This part presses a signal wire against a busbar in a lever-operated clamp. Datum, mm: the clamping point on the busbar's underside, x along the wire inward, y toward the busbar.

- Busbar: y 0 to 0.7. A tongue 1.54 wide runs from x -0.6 to 3.5; from there it is 2.8 wide.
- Wire: 0.25 to 1.5 mm², up to 1.8 thick, lies under the busbar. It should hold against 40 N at 1.5 mm².
- The plastic housing must not carry the clamping force. It can prop a tip below the wire's way, on a wall that slants from (-1.1, -2.1) to (0.3, -4.5).
- Lever cam: radius 0.8. When open, its centre stands at (3.6, 3.6), and the wire's way must then be clear by about 2.
- Room: 2.9 across, back to x 12.
- Clamped for decades at up to +50 °C; 900,000 a year.

To keep the force out of the plastic, the spring closes on itself. Its foot stands on the busbar, and a window in its leg hangs round the busbar's tongue. The window's lower edge pulls the wire up against the copper, and the spring's own narrow toe reaches through the window too.

Strip of 301, 0.4 x 2.8 mm, is stamped and bent in a progressive die. The window is 1.84 mm wide, which passes the wire and leaves 0.48 mm of strip on each side.

A loop of 2.3 mm outer radius gives enough length to bend; I estimate 1,270 MPa with the clamp open, to be tested. The knee's inner radius is 1.6 mm, four thicknesses, so the hard strip doesn't crack.

The program draws the spring in its free form. Bent to fit an empty busbar, it would only touch the copper and press a 0.25 mm² wire with about 1 N. So the loop is bent 5° less, through 187° instead of 192°, which puts the free edge 0.8 mm above the busbar's underside and gives that wire about 3 N. The 1,270 MPa allows for this.

The leg slants at 50° with the clamp empty and at nearly 60° on a 1.5 mm² wire, so a pull should drive the edge in. It runs 2 mm past the edge to reach the housing's prop. Friction alone won't hold 40 N; a pull test must decide.

CAD program (CadQuery, mm):

```python
"""Signal spring. Looped spring that pinches busbar and wire between its toe and its window. The leg slants, so that a pull drives its edge in. Drawn in its free form, not as it sits on the busbar"""

from math import cos, radians, sin
import cadquery as cq

PLAY = 0.2
neck = 3.5
strip, band, window, foot, loop, barb = 0.4, 2.8, 1.84, 9.6, 2.3, 2  # spring
preload = 5  # degrees that the busbar bends the loop
WIRE_DIP = 12
BAR_T = 0.7
BITE_ANGLE = 50
WINDOW_END = 8
KNEE_RATIO = 5
TONGUE_PLAY = 0.3
SIDES = (-1, 1)


def polar(radius, angle):
    return cq.Vector(radius * cos(radians(angle)), radius * sin(radians(angle)))


def spring_path(foot, loop, strip):
    """Outer face of the closed clamp spring from its clamping edge, x along the wire: the centres of loop and knee, the length of the leg."""
    centre, knee_r = cq.Vector(foot, BAR_T + loop), KNEE_RATIO * strip
    crown = centre + polar(loop, 90 + WIRE_DIP)
    rise = (crown + polar(knee_r, 90 + BITE_ANGLE)).dot(polar(1, 90 + WIRE_DIP)) - knee_r
    leg = rise / sin(radians(BITE_ANGLE - WIRE_DIP))
    hub = polar(leg, BITE_ANGLE) - polar(knee_r, 90 + BITE_ANGLE)
    knee = hub + polar(knee_r, 90 + WIRE_DIP)
    return centre, crown, hub, knee, knee_r, leg


centre, crown, hub, knee, knee_r, leg = spring_path(foot, loop, strip)
loop_mid = (WIRE_DIP + preload) / 2  # angles halfway round loop and knee
knee_mid = 90 + (WIRE_DIP + BITE_ANGLE) / 2
loop_in, knee_in = loop - strip, knee_r - strip
tip = polar(barb, 180 + BITE_ANGLE)
tip_in = tip + polar(strip, BITE_ANGLE - 90)
leg_in = hub + polar(knee_in, 90 + BITE_ANGLE)
crown_in = centre + polar(loop_in, 90 + WIRE_DIP)
root, root_in = [centre + polar(r, preload - 90) for r in (loop, loop_in)]  # the loop's end at the foot, short by the preload

spring = (
    cq.Workplane("XY")
    .moveTo(root.x, root.y)
    .threePointArc(centre + polar(loop, loop_mid), crown)
    .lineTo(knee.x, knee.y)
    .threePointArc(hub + polar(knee_r, knee_mid), polar(leg, BITE_ANGLE))
    .lineTo(tip.x, tip.y)
    .lineTo(tip_in.x, tip_in.y)
    .lineTo(leg_in.x, leg_in.y)
    .threePointArc(hub + polar(knee_in, knee_mid), hub + polar(knee_in, 90 + WIRE_DIP))
    .lineTo(crown_in.x, crown_in.y)
    .threePointArc(centre + polar(loop_in, loop_mid), root_in)
    .close()
    .extrude(band / 2, both=True)
)

# window, from the clamping edge up into the knee
spring = spring.cut(
    cq.Workplane("XY")
    .polyline([polar(side, BITE_ANGLE - 90) for side in SIDES]
              + [hub, hub + polar(2 * knee_r, 90 + BITE_ANGLE - WINDOW_END)])
    .close()
    .extrude(window / 2, both=True)
)

# free form: turned about the loop until it meets the foot, with the clamping edge above the busbar's underside
spring = spring.rotate(centre, centre + cq.Vector(0, 0, 1), -preload)

for start, width in ((neck, band), (PLAY, window - TONGUE_PLAY)):  # foot, and its toe through the window
    spring = spring.union(
        cq.Workplane("XY")
        .box(foot - start, strip, width, centered=(False, False, True))
        .translate((start, BAR_T, 0))
    )

result = spring
```
